This plate closes the underside of a rail-guided vehicle's welded chassis and carries its ballast. Datum: rear axle on the lane's middle, x forward.

- End walls' inner faces at x = −175 and 1,575.
- Axle walls 350 long, centred on x = 0 and 1,400, outer faces 470 from the middle. The tyres' inner faces run at 495.
- Between the wheel bays, x = 190 to 1,210, the chassis is 1,200 wide.
- The inner walls stand on the plate's top face, 60 above the lane. The end walls, and the cross walls beyond 470, run down past its edges; only the front end wall is open there over its middle 350, where the travel drive is drawn out. At least 40 must stay clear below the plate.
- Ballast: one tied block 344 × 886, 1,210 kg, centred on x = 0. Two M20 rods pass at x = −80, 200 either side.
- Wet leaves and grit get in from above.
- 20 a year.

The plate has to join all the chassis walls and hold 1,210 kg at one end. I cut it by laser from 10 mm S355, which leaves 50 mm over the lane.

At the axles it is 940 wide, flush with the axle walls, so the tyres clear it by 25. Between the bays it widens to 1,200.

Under the ballast it stays whole except for two 22 mm rod holes. The tied block is stiff and reaches almost to the end wall and both axle walls, so most of its weight bears close to welded edges.

Ahead of the ballast the plate only ties the walls together. Three windows, 860 wide and 450, 390 and 265 long, take out about 75 kg and let leaves and water fall through. They leave 40 mm to the line of the walls' outer faces. Their corners have a radius of 15, so that no crack starts there.

CAD program (OpenSCAD, mm):

```openscad
// Floor plate. z = 0 is its underside, 50 above the lane.

$fn = 96;

CLEAR_20 = 22;  // ISO 273
PLATE = 20;

function pair(size, about = 0) = [about - size, about + size];

WHEELBASE = 1400;
HALF = 600;
BAY = 175;
NOSE_T = 15;
RIB_T = 15;
FLOOR_T = 10;
TAIL = -BAY - PLATE;
NOSE = WHEELBASE + BAY + NOSE_T;
SILL_Y = 470;
SILLS = [BAY + RIB_T, WHEELBASE - BAY - RIB_T];
FLOOR_WINDOWS = [for (xs = [[290, 740], [790, 1180], [1250, 1515]]) [xs, pair(430)]];
WINDOW_R = 15;
TIE_RODS = [for (y = pair(200)) [-80, y]];

// A rectangle between two pairs of coordinates.
module rect(us, vs) {
    translate([us[0], vs[0]])
        square([us[1] - us[0], vs[1] - vs[0]]);
}

// Round holes.
module holes(points, d) {
    for (point = points)
        translate(point)
            circle(d = d);
}

module floor_plate() {
    linear_extrude(height = FLOOR_T)
        difference() {
            union() {
                rect([TAIL + PLATE, NOSE - NOSE_T], pair(SILL_Y));
                rect(SILLS, pair(HALF));
            }
            for (window = FLOOR_WINDOWS)
                offset(r = WINDOW_R)
                    offset(delta = -WINDOW_R)
                        rect(window[0], window[1]);
            holes(TIE_RODS, CLEAR_20);
        }
}

floor_plate();
```
